- An objective's sprung nose rests against this part, which therefore sets the tip height; it must be adjustable to 0.05 mm with the nose in place.
- It also forms the floor and inner wall of an oil trough that must hold 0.15 ml.
- Datum: the main barrel's front face, plus toward the tip.
- Barrel: inside thread 26 x 0.5 mm, 2.6 mm deep, above a 23.5 mm bore.
- Nose: 23.48 mm shoulder at −2.0 mm, 21.2 mm neck, and a 22 mm thread in front that must pass through this part.
- A cap on the nose has a skirt, 24.2 mm inside and 25.8 mm outside. With the nose pressed in, the skirt's edge is at +0.9 mm and its roof at +2.5 mm.
- Trough outer wall: 27.8 mm inside, on a collar that is screwed to the barrel after this part is set.
- Load: 4.5 N from spring and weight.
- 600 a year.

One threaded ring does both jobs. Its underside stops the nose, and at 0.5 mm pitch a tenth of a turn moves the tip 0.05 mm. Thread lock then holds the setting and seals the trough floor.

The 22.3 mm bore lets the 22 mm nose thread through and still leaves a seat about 0.4 mm wide under the shoulder. That is 28 mm², so 4.5 N gives 0.16 MPa.

The floor is at +0.6 mm and the dam top at +2.2 mm, each 0.3 mm short of the pressed-in cap. The dam is 23.8 mm outside, inside the skirt, with a 0.75 mm wall. With the skirt dipped in, the trough keeps 0.23 ml.

The ring is turned from brass bar and blackened. Two 1.5 mm notches are milled in its edge. The edge stands 0.6 mm above the barrel, so a hook spanner reaches them from the side.

The model, in build123d:

```python
"""Parfocal ring. Set against the spring with the collar off, while a gauge reads the tip's height.

The origin is on the underside, plus toward the tip; the barrel's front face lies at 2.
Names that end in _Z are heights above the objective's rear face, where the barrel's front face is at 38.
"""

from build123d import *

EDGE = 0.2  # edge break; the edges of bore and dam take half of it
LEAD = 0.3  # lead-in of fine threads and close fits
PARFOCAL_D = 26
PARFOCAL_Z, TROUGH_Z, DAM_BORE_D, DAM_D, DAM_Z = 36, 38.6, 22.3, 23.8, 40.2
NOTCH_W, NOTCH_DEEP = 1.5, 0.6  # spanner notches


def section(base, *corners):
    """Half section through corners (diameter, height) or (diameter, height, chamfer), with its origin at height base."""
    with BuildSketch() as sketch:
        Polygon(*[(d / 2, z - base) for d, z, *_ in corners], align=None)
        for d, z, *size in corners:
            if size:
                chamfer(sketch.vertices().sort_by_distance((d / 2, z - base, 0))[0], size[0])
    return Plane.XZ * sketch.sketch


with BuildPart() as ring:
    revolve(section(
        PARFOCAL_Z, (DAM_BORE_D, PARFOCAL_Z, EDGE / 2), (PARFOCAL_D, PARFOCAL_Z, LEAD), (PARFOCAL_D, TROUGH_Z, LEAD),
        (DAM_D, TROUGH_Z), (DAM_D, DAM_Z, EDGE / 2), (DAM_BORE_D, DAM_Z, EDGE / 2)), Axis.Z)
    with BuildSketch(Plane.XY.offset(TROUGH_Z - PARFOCAL_Z)):  # two notches for a hook spanner; they stand above the main barrel
        with PolarLocations(PARFOCAL_D / 2, 2):
            Circle(NOTCH_W / 2)
    extrude(amount=-NOTCH_DEEP, mode=Mode.SUBTRACT)

result = ring.part
```
